A satellite terminal rides on top of a tracked vehicle, on four raked legs. This part joins the two.

Origin: the terminal's vertical axis. x points forward, y to the left.
- Terminal: 55 kg, with a 620 mm round flange and four M12 threads on a 560 mm circle at 45°, open to below. A hub of 190 mm diameter hangs 60 mm below the flange.
- Legs: steel tubes, cut level at the top. Their centres are at x = -482 and +48, y = -310 and +150. Each top measures 108 mm along x and 60 mm along y.
- Jolts from driving over rubble: allow five times the weight.
- The terminal must come off with a spanner from underneath.
- Weather and wash-down. Two vehicles a year.

A flat plate does the whole job. It is laser-cut from 15 mm S235 and welded on the four leg tops, with no ribs to trap water.

At five times its weight the terminal presses with 2.7 kN. A 300 mm wide strip across the 460 mm between the legs keeps 100 mm beside the hub's 200 mm hole, and would see 2,700 x 460 / 4 / 3,750 = 83 N/mm². The plate's own 83 kg jolts along with it: even with all of that in the middle too, 6,770 N would give 208 N/mm². S235 yields at 235, so the plate is strong enough alone.

It measures 1,142 x 650 mm. The rear edge lies 26 mm behind the legs and the right edge 30 mm outside them, which leaves room for the fillet welds. A 200 mm hole lets the terminal's hub through with 5 mm all round. Four 13.5 mm holes match its threads and lie clear of the legs, so a socket reaches every bolt from below.

The terminal's flange overhangs the left edge by 30 mm, but all four bolts lie well inside.

The model, in build123d:

```python
"""Mast table, drawn from the vehicle's origin: the terminal's axis stands at x = -60, y = -1040. The underside is z = 0."""

from math import acos, cos, radians, sin, tan
from build123d import *

def polar(radius, angle, about=(0, 0)):
    return about[0] + radius * cos(radians(angle)), about[1] + radius * sin(radians(angle))


def pitch_circle(diameter, count, first=0, about=(0, 0)):
    return [polar(diameter / 2, first + 360 * k / count, about) for k in range(count)]


def shifted(points, by):
    return [(u + by[0], v + by[1], *rest) for u, v, *rest in points]


def rounded_edges(corners, closed=True):
    """Lines through corners (u, v); a third number rounds that corner."""
    points, ends = [Vector(*c[:2]) for c in corners], []
    for k, (p, corner) in enumerate(zip(points, corners)):
        if len(corner) < 3 or not corner[2]:
            ends.append((p, None, p))
            continue
        a, b = (points[k - 1] - p).normalized(), (points[(k + 1) % len(points)] - p).normalized()
        half = acos(a.dot(b)) / 2
        ends.append((p + a * (corner[2] / tan(half)), p + (a + b).normalized() * (corner[2] / sin(half) - corner[2]), p + b * (corner[2] / tan(half))))
    edges = []
    for k, (first, middle, last) in enumerate(ends):
        if middle is not None:
            edges.append(Edge.make_three_point_arc(first, middle, last))
        if closed or k < len(ends) - 1:
            edges.append(Edge.make_line(last, ends[(k + 1) % len(ends)][0]))
    return edges


def outline(*corners, mode=Mode.ADD):
    add(Face(Wire(rounded_edges(corners))), mode=mode)


def holes(diameter, points=((0, 0),)):
    with Locations(*[p[:2] for p in points]):
        Circle(diameter / 2, mode=Mode.SUBTRACT)


CLEAR = {3: 3.4, 4: 4.5, 6: 6.6, 8: 9, 10: 11, 12: 13.5, 16: 17.5, 20: 22, 24: 26, 36: 39}
ROOF = 2640
CHEEK = 15
PLINTH_Y = (-1350, -890)
PLINTH_HEIGHT = 150
LEG_FEET, LEG_RAKE, MAST_TOP = (-110, 420), 42, 3270
RADOME_AT = (-60, -1040)
RADOME_BOLTS = pitch_circle(560, 4, 45)
LEG_RISE = MAST_TOP - ROOF - PLINTH_HEIGHT

back = LEG_FEET[0] - LEG_RISE * tan(radians(LEG_RAKE)) - 80
with BuildPart() as p:
    with BuildSketch():
        outline((back, PLINTH_Y[0] - 60, 40), (520, PLINTH_Y[0] - 60, 120), (520, -760, 120), (back, -760, 40))
        holes(200, [RADOME_AT])
        holes(CLEAR[12], shifted(RADOME_BOLTS, RADOME_AT))
    extrude(amount=CHEEK)

result = p.part
```
